On each driven axle of an indoor wheelchair, the belt pulley and the wheel hub must be held 18 mm apart. Both are aluminium and keyed to the same 20 mm shaft; their keyways, 6 mm wide and 2.8 mm deep, run out through their faces. A nut at the shaft's end clamps the whole stack with about 20 kN. Starting 4 mm from the pulley's face, a fixed 3 mm guard plate surrounds the gap with a 32 mm hole, which must not be touched as the shaft turns. The hub's face is 44 mm across. Wet floors and cleaning reach this place, and ten pieces are needed a year.

This is a plain sleeve that carries only the nut's clamp. Turned, drilled and parted off from stainless 303 bar, it needs no coating where water gets in.

- Length: 18 mm, with square ends, because they set the wheel against the pulley.
- Bore: 20.2 mm, to slide over the shaft without play that matters.
- Outside: 28 mm. This leaves 2 mm all round in the guard's hole.

The outer edges have 0.3 mm chamfers, so each end face is 27.4 mm across and has an area of 269 mm². The keyway that it meets takes 17 mm² of this and leaves 252 mm² of contact. The clamp then presses with 20,000 / 252 = 79 MPa. This is far below the steel's yield, and under half of the 200 MPa or so that cast aluminium, the softer side, bears under a clamped face. The sleeve needs no key, since the pulley turns the shaft, and the shaft the wheel, through keys of their own.

CAD program (FreeCAD, mm):

```python
"""Wheel spacer."""

import FreeCAD as App
import Part
from FreeCAD import Vector

PULLEY_Y = 197
PULLEY_WIDTH = 26
AXLE_D = 20
HUB_Y = 241

outside = 28
bore = AXLE_D + 0.2
length = HUB_Y - PULLEY_Y - PULLEY_WIDTH
edge = 0.3

profile = Part.makePolygon([
    Vector(bore / 2, 0, 0),
    Vector(outside / 2 - edge, 0, 0),
    Vector(outside / 2, 0, edge),
    Vector(outside / 2, 0, length - edge),
    Vector(outside / 2 - edge, 0, length),
    Vector(bore / 2, 0, length),
    Vector(bore / 2, 0, 0),
])

result = Part.Face(profile).revolve(Vector(0, 0, 0), Vector(0, 0, 1), 360)
Part.show(result)
```
